Design the cover over a drone's satellite receiver. It must let signals through from the whole sky and stay smooth in an 18 m/s airstream.

It stands on a plastic bowl. With z = 0 at the bowl's rim and x aft, the rim's outline is x = 43 cos t, y = 37 sin t (1 + 0.2 cos t). Inside it is a flat shoulder 2.1 mm wide, then a spigot 1.5 mm high, whose flank leans in by 0.2 mm to its top. The receiver below, which also holds the compass, is 36 × 36 mm, centred at x = 1, and its top reaches z = 0.8. Nothing limits the height except drag.

Crews will grab it when lifting the hatch. It sees full sun, dust and no rain. We make 600 a year.

The cover has to be clear to radio, so it is plastic with no metal and no carbon filling. I choose ASA for the sun and injection mould it in one piece.

The wall is 1.8 mm, give or take 0.2 mm round the flanks, which sits fully on the 2.1 mm shoulder and gives an even path for signals. Outside, the cover continues the bowl's outline. It rises almost upright for the first 4 mm, then rounds over to a small flat 19 mm above the rim. There is no edge to trip the air or catch a sleeve, and the shape draws straight off its core.

The roof's inside is at 17.2 mm, 16.4 mm above the receiver. The opening drops over the spigot, which centres it while the glue sets. The cover itself needs no screws, which could disturb the compass.

CAD program (CadQuery, mm):

```python
"""Dome cap."""

import math
import cadquery as cq

DOME = (43, 37)
WALL = 1.8


def on_circle(d, count, start=0):
    return [(d / 2 * math.cos(a), d / 2 * math.sin(a)) for a in (math.radians(start + 360 * k / count) for k in range(count))]


def egg(z, inset):
    """The dome's plan, narrow end forward."""
    a, b = DOME[0] - inset, DOME[1] - inset
    points = [cq.Vector(a * c, b * s * (1 + 0.2 * c), z) for c, s in on_circle(2, 16)]
    return cq.Wire.assembleEdges([cq.Edge.makeSpline(points, periodic=True, parameters=list(range(17)))])


def dome_crown(wall):
    rows = [(0, 0), (4, 0.8), (9, 3.6), (14, 10), (17.5, 20), (19, 30)]  # height, inset
    return cq.Solid.makeLoft([egg(z - wall * (z / 19 if z else 0.3), inset + wall * (1 - inset / 45)) for z, inset in rows])


cap = cq.Workplane(obj=dome_crown(0)).cut(cq.Workplane(obj=dome_crown(WALL)))

result = cap
```
